The domed shell of a pool cleaner has a hole in its crown, through which the neck of the water inlet passes. A ring is wanted that keeps the crown from lifting or rattling on this neck. Heights are from the crown's top face.

- Crown: a flat seat 79 mm across with a 59.6 mm hole. Four notches, 5 mm wide, run out from the hole to a radius of 32.3 mm and let trapped air escape; they must stay open.
- Neck: 59.0 mm across at height 0, narrowing upward by 0.75° a side, and ending at 4 mm.
- A nut, 68 mm across, has its underside at 4.2 mm. Air leaves below it.
- The crown may lie up to 1 mm high or low on the neck, and the ring must fit without adjustment.
- Full sun and chlorinated water; 150,000 a year.

The crown's height varies, so the ring grips the neck by friction wherever it lands. No step or thread fixes its height.

- **Grip:** twelve ribs, 5.7 mm wide at the root, reach in to the neck. Each ends in a 90° edge that crushes, with 0.15 mm of interference on the radius. Neck and ring are both moulded, and each diameter varies by about ±0.1 mm, so the fit runs from 0.05 to 0.25 mm tight on the radius. Flat tips can't crush so far, and with the 0.02 mm that suits them the fit would run from 0.08 mm loose to 0.12 mm tight: many rings would let the crown lift or rattle. The neck's taper changes the interference by only 0.013 mm for each millimetre of height, so over 0.03 mm remains with the loosest parts and the crown 1 mm high. A lead-in at the lower edge starts the ribs over the neck.
- **Air:** between the ribs the bore is 64.6 mm, as far out as the notches run. A full bore on the neck would close them. The ring may land at any angle, but even a rib right over a notch leaves about a third of it open, on both sides of the rib's edge.
- **Height:** 3 mm leaves a gap of 1.2 mm under the nut, and 0.2 mm if the crown lies 1 mm high.
- **Outside:** 77.6 mm, just inside the seat, with a rounded top edge.
- **Material and process:** ASA stands up to the sun. The flat ring is injection moulded in a plain two-part mould without slides.

CAD program (CadQuery, mm):

```python
"""Flange."""

import math
import cadquery as cq

CRUSH = 0.15  # on the radius: neck and ring together vary by 0.1
BOSS_Z = 229
BOSS_HOLE = 29.8
VENT_R = 32.3
FLANGE_R, FLANGE_T = 38.8, 3
NUT_SEAT = BOSS_Z + FLANGE_T + 1.2  # the gap takes up the tolerances of shell and neck, and lets the dome's air out
NECK_OUT = BOSS_HOLE - 0.35
NECK_TOP = NUT_SEAT - 0.2


def tan(degrees):
    return math.tan(math.radians(degrees))


def turned(points):
    """A solid of revolution from (radius, place along the axis)."""
    return cq.Workplane("XZ").polyline(points).close().revolve(360, (0, 0), (0, 1))


def make_flange():
    """Its ribs' edges crush and grip the neck at whatever height the dome lies; the dome's air passes between them.

    The ring's z = 0 lies on the crown's top face, which BOSS_Z and the neck's heights put at 229.
    """
    flange = (
        turned([(VENT_R, 0), (FLANGE_R, 0), (FLANGE_R - 0.1, FLANGE_T), (VENT_R, FLANGE_T)])
        .faces(">Z")
        .edges(cq.selectors.RadiusNthSelector(-1))
        .fillet(1.5)
    )
    grip = neck_outside(BOSS_Z + FLANGE_T / 2) - CRUSH
    corner = grip / math.sqrt(2)  # a block's corner on the diagonal makes the 90 degree edge, at radius grip
    block = (
        cq.Workplane("XY")
        .box(40 - corner, 40 - corner, FLANGE_T, centered=False)
        .translate((corner, corner, 0))
    )
    rib = turned(
        [(grip + 0.5, 0), (VENT_R + 1, 0), (VENT_R + 1, FLANGE_T), (grip - 0.5, FLANGE_T), (grip - 0.5, 1.2)]
    ).intersect(block)
    for k in range(12):
        flange = flange.union(rib.rotate((0, 0, 0), (0, 0, 1), 45 + k * 360 / 12))
    return flange


def neck_outside(z):
    return NECK_OUT + (NECK_TOP - z) * tan(0.75)


result = make_flange()
```
